- The hinge pin of a hand lever on a boat seat post.
- The lever is 25 mm wide and hollow. It bears on the pin with two side walls, each from 8.6 to 12.5 mm from its middle, which have 5.2 mm holes.
- It sits between two plastic cheeks with 4.95 mm holes. Measured from the lever's middle, each cheek runs from 13.1 to 18.3 mm at the pin's axis. One hole is blind and ends at 16.5 mm; the other goes right through.
- The outside of the open cheek slopes at 13.5 degrees across the pin.
- Load: 870 N across the pin, shared by the two cheeks.
- It must stay in by itself, yet come out from the open side for service with a simple tool.
- Exposed to salt spray.

Salt and a press fit in plastic point to a solid pin of stainless 316. At 5 mm it sees 435 / 19.6 = 22 MPa of shear. Bending counts for more: from the middle of a lever wall to the middle of the open cheek is 5.15 mm, which gives 435 x 5.15 / 12.3 = 182 MPa. Even soft 316 yields only at about 205 MPa, so the pin holds.

It is cut from wire and headed in one blow, which is the cheapest way to a head. A knurl under the head bites into the open cheek and keeps the pin from creeping out. On a plain shank, 0.05 mm larger than the hole, the plastic's grip would fade in time. So the shank is knurled from 2 to 6 mm under the head, with 24 straight grooves, and rolled to 5.2 mm over the crests, 0.25 mm larger than the hole. The plain rest of it carries the lever.

The shank is 36 mm long: from the bottom of the blind hole to 19.5 mm on the other side. There the 8 mm head just clears the high side of the sloping cheek. On the low side about 2 mm stays open beneath it, and a screwdriver's blade fits in to prise the pin out. A 0.5 mm chamfer leads the tip through the holes.

The part in CadQuery (millimetres):

```python
"""Pivot pin. z runs from its tip, at the bottom of the blind hole, to its head; the lever's middle is at z = 16.5.
The knurl under the head bites in the open cheek. The cheek slopes away under the head, so a blade prises it out"""

import cadquery as cq

PIVOT_D, PIVOT_L, PIVOT_HEAD_D, PIVOT_HEAD_H = 5, 36, 8, 1.5
KNURL_D, KNURL_L, KNURL_END, GROOVES, GROOVE_DEPTH = 5.2, 4, 6, 24, 0.25  # the knurl ends 6 mm under the head, short of the lever

pin = (
    cq.Workplane("XY")
    .circle(PIVOT_D / 2)
    .extrude(PIVOT_L)
    .faces(">Z")
    .workplane()
    .circle(PIVOT_HEAD_D / 2)
    .extrude(PIVOT_HEAD_H)
    .edges("<Z or >Z")
    .chamfer(PIVOT_D / 10)
)

knurl = cq.Workplane("XY", origin=(0, 0, PIVOT_L - KNURL_END))
band = knurl.circle(KNURL_D / 2).extrude(KNURL_L)
grooves = knurl.polarArray(KNURL_D / 2, 0, 360, GROOVES).polygon(4, 2 * GROOVE_DEPTH).extrude(KNURL_L)
pin = pin.union(band).cut(grooves)

result = pin
```
